An underwater vehicle with a round hull, 240 mm in diameter, hangs by two eyes under a launcher frame. Two of these parts stop it from swaying, and the hull rests up against them when it floats. Heights are measured down from the underside of a cross member.

- Cross member: 15 mm wide fore and aft. Two M6 screws come down through it, 45 mm either side of the middle, and reach 19 mm below it.
- Hull axis: 172 mm down when hanging, 167 mm when floating.
- A foam strip, 4 mm thick and 20 mm wide, lines the contact face over 25° either side of the hull's crown. It should just touch the floating hull.
- Sideways load: 80 N each.
- Sea water, sun, knocks on deck.
- 40 a year.

What counts is the curve. It has to fit the floating hull, so its centre lies 167 mm down and its radius is 120 + 4 = 124 mm. When the vehicle hangs, 5 mm opens above its crown, and the flanks of the curve catch it as it sways.

I mill the saddle from 20 mm PVC plate, the width of the foam strip. PVC doesn't corrode and needs no coating, and 80 N is little for a block this size. The block is 112 mm wide at the top and narrows to about 106 mm at its feet, just beyond the ends of the foam, which reach 52 mm from the middle. It is 43 mm deep at the crown.

Two M6 holes in the top edge have 21 mm of thread, 2 mm more than the screws reach. Long threads suit the soft plastic. The outer corners are rounded to 4 mm.

The model, in CadQuery:

```python
"""Saddle. It lies flat: x to starboard, y up from the axis of the hanging hull, z aft.

The underside of the cross member is at y = 172, so a height in the brief is 172 - y.
"""

import cadquery as cq

PITCH = {3: 0.5, 4: 0.7, 5: 0.8, 6: 1, 8: 1.25, 10: 1.5, 12: 1.75}  # ISO 261 coarse
HULL_D = 240
R = HULL_D / 2
RAIL_Z = 186
MEMBER_H = 28
MEMBER_HOLE_Y = 45
SADDLE_HALF = 56
SADDLE_FOOT = 53
SADDLE_T = 20
PAD_T = 4
LOCK_LIFT = 5

SIDES = (-1, 1)


def tapped(work, places, size, length):
    """Blind tapped holes, down from the workplane: the thread, then the tap drill's run-out."""
    pitch = PITCH[size]
    return work.pushPoints(places).cboreHole(size - pitch, size, length, length + 3 * pitch)


MEMBER_FOOT = RAIL_Z - MEMBER_H / 2


def make_saddle():
    flank = [(SADDLE_FOOT, R - PAD_T), (SADDLE_HALF, MEMBER_FOOT - MEMBER_H), (SADDLE_HALF, MEMBER_FOOT)]
    hull = cq.Workplane("XY").center(0, LOCK_LIFT).circle(R + PAD_T).extrude(SADDLE_T)
    saddle = (
        cq.Workplane("XY")
        .polyline(flank + [(-y, z) for y, z in flank[::-1]])
        .close()
        .extrude(SADDLE_T)
        .edges("|Z")
        .filter(lambda e: abs(e.Center().x) > SADDLE_FOOT + 1)
        .fillet(4)
        .cut(hull)
    )
    top = saddle.copyWorkplane(cq.Workplane("ZX", origin=(0, MEMBER_FOOT, SADDLE_T / 2)))
    return tapped(top, [(0, way * MEMBER_HOLE_Y) for way in SIDES], 6, 21)


result = make_saddle()
```
